Two throwing motors hang side by side from a tilting frame. Their rear ends need tying together, and the tie must also be the assembly's second tilt bearing.

- Datum: the tilt axis, in the plane of the motors' rear faces.
- Motors: 63 across, 95 either side of the axis. Each rear face has a bearing boss, 24 across and 4 high, and two M4 studs 10 long. The studs are 24 either side of the motor's centre, square to the line between the motors.
- A fixed acetal sleeve, 16 across, runs along the tilt axis.
- A support plate stands 23 behind the rear faces.
- Recoil from each shot loads this bearing with 220 N, square to the line between the motors.
- Outdoor use, 2,000 a year.

I mould a dog bone in glass-filled nylon: a round cup over each motor and a waist 38 wide between them. It is a tray with a 3 mm floor and 2.8 mm walls, 12 high, so it is stiff without thick sections and stays well clear of the support plate.

A skirt 3 deep fits closely round each motor's rim, so the studs only clamp. A 26 mm opening in each cup clears the bearing boss.

The tilt bearing is a boss in the middle, as long as the tray is high. Its bore is 16.2 at the motors' end and opens to 16.4 at the other for draft, so at first the sleeve bears only near the tight end. Over the full length the pressure would be 220 / (16 × 12) = 1.1 MPa; on a third of it, 220 / (16 × 4) = 3.4 MPa, still low for acetal. As a beam on the two motors, the waist sees 220 × 190 / 4 = 10.5 N m. Floor and walls beside the bore have a section modulus of about 1,490 mm³, which gives 7 MPa. Strength is ample; stiffness and an easy moulding set the walls.

The model, in CadQuery:

```python
"""Motor bracket. Its underside lies on the motors' rear ends; it is the tilting frame's second bearing."""

from math import radians, tan
import cadquery as cq

SIDES = (-1, 1)
DRAFT = 0.7
M4_CLEAR = 4.5
THROW_APART = 190
SPACER_D = 16
MOTOR_D = 63
MOTOR_STUDS = 24


def post(d, z0, z1, draft=DRAFT, at=((0, 0),)):
    """A round boss or cored hole, d across at z0, that narrows toward z1."""
    height = abs(z1 - z0)
    cone = cq.Solid.makeCone(
        d / 2,
        d / 2 - height * tan(radians(draft)),
        height,
        cq.Vector(0, 0, z0),
        cq.Vector(0, 0, 1 if z1 > z0 else -1),
    )
    return cq.Workplane("XY").pushPoints(at).eachpoint(lambda loc: cone.moved(loc))


MOTORS = [(0, THROW_APART / 2), (0, -THROW_APART / 2)]


def outline(inset):
    waist = cq.selectors.BoxSelector(
        (-MOTOR_D, -THROW_APART / 2 + 5, -1), (MOTOR_D, THROW_APART / 2 - 5, 1)
    )
    return (
        cq.Sketch()
        .rect(38 - 2 * inset, THROW_APART)
        .push(MOTORS)
        .circle(MOTOR_D / 2 + 2.8 - inset)
        .reset()
        .clean()
        .vertices(waist)
        .fillet(6 + inset)
        .reset()
    )


studs = [(x + s * MOTOR_STUDS, y) for x, y in MOTORS for s in SIDES]

bracket = (
    cq.Workplane("XY")
    .placeSketch(outline(0))
    .extrude(12, taper=1)
    .cut(cq.Workplane("XY", origin=(0, 0, 3)).placeSketch(outline(2.8)).extrude(10, taper=-1))
    .union(post(MOTOR_D + 5.6, 0, -3, 1, MOTORS))
    .cut(post(MOTOR_D + 0.2, 0, -3, -1, MOTORS))
    .cut(post(26, 0, 3, 1, MOTORS))
    .cut(cq.Workplane("XY").pushPoints(studs).circle(M4_CLEAR / 2).extrude(3))
    .union(post(SPACER_D + 6.4, 3, 12, 1))
    .cut(post(SPACER_D + 0.2, 0, 12, -0.5))
)

result = bracket
```
